- Two jobs on a ball screw's lower journal: carry the lock nut's force to the lower bearing, and give a shaft seal something to run on.
- Journal 25 k5. Datum: the back of the bearing's inner ring (25 mm bore, 1 mm corner), facing down.
- Seal for a 35 mm shaft, 7 mm wide, from 4.5 to 11.5 mm below the datum. It is already in place when this part is pushed up through it.
- Lock nut M25 x 1.5, 38 mm across. The journal's thread begins 13.5 mm below the datum; the nut must sit fully on it, and the thread ends 30.5 mm down.
- Load: 20 kN when the cylinder pulls, 30 kN peaks. Speed 750 rpm, in grease.
- 300 a year.

A seal lip wears a groove in soft steel, and at 750 rpm a 35 mm surface passes it at 1.4 m/s. So the sleeve is turned from C45, hardened to 50 HRC and ground to Ra 0.4.

The length is 17 mm. It covers the seal's whole width and puts the 12 mm lock nut fully on its thread.

Both ends taper from 35 to 33 mm over 3 mm, so the sleeve opens the lip instead of folding it. With both ends alike it cannot go in the wrong way round. The full 35 mm runs from 3 to 14 mm below the bearing, under the whole seal.

Against the bearing, the end face bears between 27 and 33 mm: 20,000 / 283 mm² = 71 MPa, and 106 MPa at the 30 kN peaks, easy for hardened steel. The 25.04 mm bore slides over the journal.

CAD program (CadQuery, mm):

```python
"""Seal sleeve. Z points up from the lock nut's end; the datum, the bearing's back, is at z = 17."""

import cadquery as cq

EDGE = 0.5  # chamfer at both ends of the bore
JOURNAL = 25
RING_BORE = JOURNAL + 0.04
SLEEVE_D, SLEEVE_L, SLEEVE_NOSE, SLEEVE_LEAD = 35, 17, 33, 3

sleeve = (
    cq.Workplane("XZ")
    .polyline([
        (RING_BORE / 2, EDGE),
        (RING_BORE / 2 + EDGE, 0),
        (SLEEVE_NOSE / 2, 0),
        (SLEEVE_D / 2, SLEEVE_LEAD),
        (SLEEVE_D / 2, SLEEVE_L - SLEEVE_LEAD),
        (SLEEVE_NOSE / 2, SLEEVE_L),
        (RING_BORE / 2 + EDGE, SLEEVE_L),
        (RING_BORE / 2, SLEEVE_L - EDGE),
    ])
    .close()
    .revolve(360, (0, 0), (0, 1))
)

result = sleeve
```
